- One of four legs of a 26 kg cargo drone. It leans inward by 20° from skid to hub.
- Datum: the skid's axis, measured up the leg.
- Skid fitting: 20.3 mm bore with its floor at 12 mm; M4 bolt at 23 mm.
- Tray collar: 20.1 mm bore, M4 bolt at 436.9 mm. The tray ties all four legs together here.
- Hub socket: 20.1 mm bore with its floor at 530.5 mm; M4 bolt at 512.5 mm.
- All bolts lie parallel to the skid.
- Landing: a touchdown at 1.5 m/s gives this leg 7.3 J, and the splay turns it into bending across the skid. The leg must spring back.
- Outdoors, −20 to 50 °C.
- Yearly need: 200.

This leg is a spring. From the skid to the tray collar 437 mm are free to bend, and the energy that a tube can store rises with the square of its allowed stress. The bores fix 20 mm outside. With a 1.5 mm wall in 7075-T6, bent to 480 MPa at the collar (180 N m), it stores about 8.8 J, a fifth more than the landing brings. 6061 would have to stop near half that stress, and would hold a quarter.

A 1 mm wall would save 40 g, but store only 6.3 J at 480 MPa: 7.3 J would bend it to about 515 MPa, and 7075 yields at about 500 MPa, so the leg would stay bent. With 1.5 mm the landing bends it to about 440 MPa (165 N m at the collar), and it springs back. Friction on the ground will take a share, but how much is not known, so a drop test must still decide. The designers of the tray collar and the hub socket are asked to make them bear those 165 N m between them.

The bolt holes, 4.2 mm, run parallel to the skid. They lie on the neutral axis of the bending, so they cost almost no strength, even at the collar where the moment is greatest. The tube is sawn to 518.5 mm, floor to floor, and cross-drilled in a jig.

CAD program (CadQuery, mm):

```python
"""Leg."""

from math import cos, radians
import cadquery as cq

ARM_Z = 550
SHEET = 1.5
PIVOT_Z = -19
KNUCKLE_R = 6
BLOCK_BOTTOM = PIVOT_Z - KNUCKLE_R
GEAR_D = 20
LEG_WALL = 1.5  # with 1 mm, a landing would bend the leg for good
GEAR_HOLE = 4.2
FOOT_D = 35
SPLAY = 20
LEG_START = 12
SOCKET_FLOOR = 8
SOCKET_BOLT = 26
TEE_BOLT = 23
TRAY_CLAMP_Z = 428
FLOOR_Z = ARM_Z + BLOCK_BOTTOM  # top of the floor plate, rim of the canopy
SKID_Z = FOOT_D / 2
LEG_TOP = (FLOOR_Z - SHEET - SKID_Z) / cos(radians(SPLAY))  # along the leg, to the floor plate
LEG_BOLTS = (TEE_BOLT, (TRAY_CLAMP_Z - SKID_Z) / cos(radians(SPLAY)), LEG_TOP - SOCKET_BOLT)

leg = (
    cq.Workplane("XY")
    .workplane(offset=LEG_START)
    .circle(GEAR_D / 2)
    .circle(GEAR_D / 2 - LEG_WALL)
    .extrude(LEG_TOP - SOCKET_FLOOR - LEG_START)
)
bolt_holes = (
    cq.Workplane("XZ")
    .pushPoints([(0, z) for z in LEG_BOLTS])
    .circle(GEAR_HOLE / 2)
    .extrude(GEAR_D, both=True)
)
leg = leg.cut(bolt_holes)

result = leg
```
